- Job: the removable lid over the electronics of a spraying drone. It keeps out spray, rain and the evening rinse, and stands in full sun.
- Datum: the craft's centre in the arms' plane, z up.
- Body below: its plan has corners at (±45, ±153), (±110, ±115.5) and (±124, ±60), rounded 14 mm. Its rim is at z 26, rises from |y| = 112 to 55, and is at z 39 between.
- Seal: a soft sponge ring 4 mm thick lies on the rim and should be squeezed to 2.4 mm.
- Fixing points: four bosses with M3 threads at (±70, ±121), tops at z 32; M3 x 8 button-head screws.
- Inside: avionics up to z 57 over 52 x 70 mm at the middle and up to z 51 beside it, out to x ±62, with cable loops in front and behind up to about z 50.
- 3,000 a year.

ASA keeps its colour and toughness in sunlight, and white keeps the electronics cooler. It is injection moulded with a wall of about 2.2 mm.

The form is two domes in one: low wings that follow the body's plan, and a crown 112 mm wide that rises to z 87. The crown clears the avionics by nearly 30 mm, and its curvature stiffens a thin skin. The skin's inside corners have a 1.2 mm radius. The roots of the four screw wells are still sharp as drawn, and need a radius of 0.5 mm before the mould is cut.

The lower edge copies the rim's arch, 2.4 mm above it, so the sponge is squeezed by 40 % at the screws. Between them the skin gives a little and the squeeze is less. That is the price of only four screws.

Each screw sits at the bottom of a moulded well with a 2 mm floor, which stands directly on its boss. Tightening therefore presses plastic on plastic and can't bend the dome or crush the seal further.

The wells fill with rain and rinse water, and the 3.4 mm hole in each floor opens inside the seal. A bare screw head wouldn't surely close it, so each screw has a bonded sealing washer for M3 under its head, at most 6.8 mm across to enter the 7 mm well and 1 mm thick. That leaves 8 - 2 - 1 = 5 mm of screw in the boss, which is enough.

The model, in build123d:

```python
"""Canopy."""

import math
from build123d import *

ARMS = (1, 2, 3, 4, 5, 6)
SIDE_ARMS = (1, 4)
CORNER_ARMS = (2, 3, 5, 6)
DRAFT = 1
M3_CLEAR = 3.4
BODY_PLAN = ((45, 153), (110, 115.5), (124, 60))  # one quarter
BODY_CORNER_R = 14
RIM_Z, ARCH_Z = 26, 39  # the rim arches over the side arms
ARCH_FROM, ARCH_TO = 55, 112
CORNER_CLAMP_R, SIDE_CLAMP_R = 127, 144
COVER_BOSS_X, COVER_BOSS_Z = 13, 32
CANOPY_WALL = 2.2
SEAL_GAP = 2.4
CANOPY_WINGS = ((0, 78, 68, 46), (60, 74, 64, 43), (115, 60, 51, 31), (165, 37, 30, 13))  # y, then the height at the middle, at WING_X and at WING_EDGE_X
WING_X, WING_EDGE_X = 80, 130
CANOPY_CROWN = ((0, 87, 76), (60, 83, 73), (115, 67, 60), (165, 41, 39))  # y, height at the middle and at its edge
CROWN_W, CANOPY_FILLET = 112, 1.2
WELL_D, WELL_WALL, WELL_FLOOR = 7, 1.5, 2  # a bonded sealing washer, up to 6.8 across, lies on the floor under the screw's head
X_WAY = Plane.YZ
ADD, CUT, KEEP = Mode.ADD, Mode.SUBTRACT, Mode.INTERSECT


def tan(angle):
    return math.tan(math.radians(angle))


def turned(profile, way=Plane.XY, mode=ADD):
    """Revolves a profile of (radius, height) about the normal of way, into the part being built."""
    section = Face(Wire.make_polygon([(r, 0, z) for r, z in profile]))
    add(way * Solid.revolve(section, 360, Axis.Z), mode=mode)


def peg(d, start, end, way=Plane.XY, mode=ADD, draft=0):
    """A round boss or hole, d across at start, that narrows toward end by its draft."""
    turned([(0, start), (d / 2, start), (d / 2 - abs(end - start) * tan(draft), end), (0, end)], way, mode)


def bore(d, start, end, way=Plane.XY, draft=0):
    peg(d, start, end, way, CUT, draft)


def outline(points, radius=0):
    """A flat polygon with rounded corners."""
    face = Face(Wire.make_polygon([(x, y, 0) for x, y in points]))
    return face.fillet_2d(radius, face.vertices()) if radius else face


def slab(face, start, end, way=Plane.XY, mode=ADD, draft=0):
    """Extrudes a flat outline from start to end along the normal of way; it narrows toward end by its draft."""
    solid = Solid.extrude(Pos(0, 0, start) * face.faces()[0], (0, 0, end - start))
    if draft:
        sides = [side for side in solid.faces() if abs(side.normal_at().Z) < 0.5]
        solid = solid.draft(sides, Plane((0, 0, start), z_dir=(0, 0, end - start)), draft)
    add(way * solid, mode=mode)


def creases(part):
    """The edges of a solid at which its faces meet at an angle."""
    found = {}
    for face in part.faces():
        for edge in face.edges():
            if edge.length > 0.001:
                found.setdefault(edge, []).append(face.normal_at(edge.position_at(0.5)))
    return [edge for edge, normals in found.items() if len(normals) == 2 and normals[0].get_angle(normals[1]) > 3]


def arm_angle(arm):
    return 60 * (arm - 1)


def clamp_place(arm):
    """The side clamps sit outside the wall and are turned end for end."""
    side = arm in SIDE_ARMS
    return Rot(0, 0, arm_angle(arm)) * Pos(SIDE_CLAMP_R if side else CORNER_CLAMP_R, 0, 0) * Rot(0, 0, 180 * side)


def body_plan(inset=0):
    half = [(x, -y) for x, y in BODY_PLAN] + list(BODY_PLAN[::-1])
    face = outline(half + [(-x, -y) for x, y in half], BODY_CORNER_R)
    return Face(face.outer_wire().offset_2d(-inset)) if inset else face


def under_rim(lift=0, mode=KEEP):
    """All that lies below the rim's line, raised by lift."""
    line = [(-400, RIM_Z), (-ARCH_TO, RIM_Z), (-ARCH_FROM, ARCH_Z), (ARCH_FROM, ARCH_Z), (ARCH_TO, RIM_Z), (400, RIM_Z)]
    slab(outline([(y, z + lift) for y, z in line] + [(400, -200), (-400, -200)]), -400, 400, X_WAY, mode)


def canopy_form(inset):
    """The canopy's solid form: domed wings and a raised crown, trimmed to the body's plan."""
    def both_ways(rows):
        return [(-row[0], *row[1:]) for row in rows[:0:-1]] + list(rows)

    def section(y, points, foot):
        arch = Edge.make_spline([Vector(x, y, z) for x, z in points])
        (x0, z0), (x1, z1) = points[0], points[-1]
        corners = [(x1, y, z1), (foot, y, z1 - 60), (-foot, y, z0 - 60), (x0, y, z0)]
        return Wire([arch, *[Edge.make_line(a, b) for a, b in zip(corners, corners[1:])]])

    drop, half = 1.08 * inset, CROWN_W / 2 - inset / 2
    wings = [section(y, [(-WING_EDGE_X, c - drop), (-WING_X, b - drop), (0, a - drop), (WING_X, b - drop), (WING_EDGE_X, c - drop)], WING_EDGE_X) for y, a, b, c in both_ways(CANOPY_WINGS)]
    crown = [section(y, [(-half, b - drop), (0, a - drop), (half, b - drop)], half + 45) for y, a, b in both_ways(CANOPY_CROWN)]
    with BuildPart() as form:
        add(Solid.make_loft(wings))
        add(Solid.make_loft(crown))
        slab(body_plan(inset - 0.3), RIM_Z - 10, 100, mode=KEEP, draft=1.5)
    return form.part


def screw_well(top):
    """The tube of a sunk screw, standing on a clamp's boss."""
    peg(WELL_D + 2 * WELL_WALL + 2 * (top - COVER_BOSS_Z) * tan(DRAFT), top, COVER_BOSS_Z, draft=DRAFT)


def screw_well_hole(top):
    seat = COVER_BOSS_Z + WELL_FLOOR
    bore(WELL_D + 2 * (top - seat) * tan(DRAFT), top, seat, draft=DRAFT)
    bore(M3_CLEAR, COVER_BOSS_Z - 1, top)


COVER_SCREWS = [clamp_place(arm) * Pos(COVER_BOSS_X, 0) for arm in ARMS]
CANOPY_SCREWS = [COVER_SCREWS[arm - 1] for arm in CORNER_ARMS]

outer, middle, room = (canopy_form(inset) for inset in (0, CANOPY_WALL / 2, CANOPY_WALL))
with BuildPart() as hollow:
    add(room)
    fillet([edge for edge in creases(hollow.part) if edge.center().Z > RIM_Z], CANOPY_FILLET)
with BuildPart() as wells:
    with Locations(*CANOPY_SCREWS):
        screw_well(60)
    add(middle, mode=KEEP)
with BuildPart() as canopy:
    add(outer)
    crown_lines = ShapeList(edge for edge in creases(canopy.part) if edge.length > BODY_PLAN[0][1]).sort_by(Axis.X)
    fillet([crown_lines[0], crown_lines[-1]], CANOPY_FILLET)  # the crown's feet
    add(hollow.part, mode=CUT)
    under_rim(SEAL_GAP, CUT)
    add(wells.part)
    with Locations(*CANOPY_SCREWS):
        screw_well_hole(60)

result = canopy.part
```
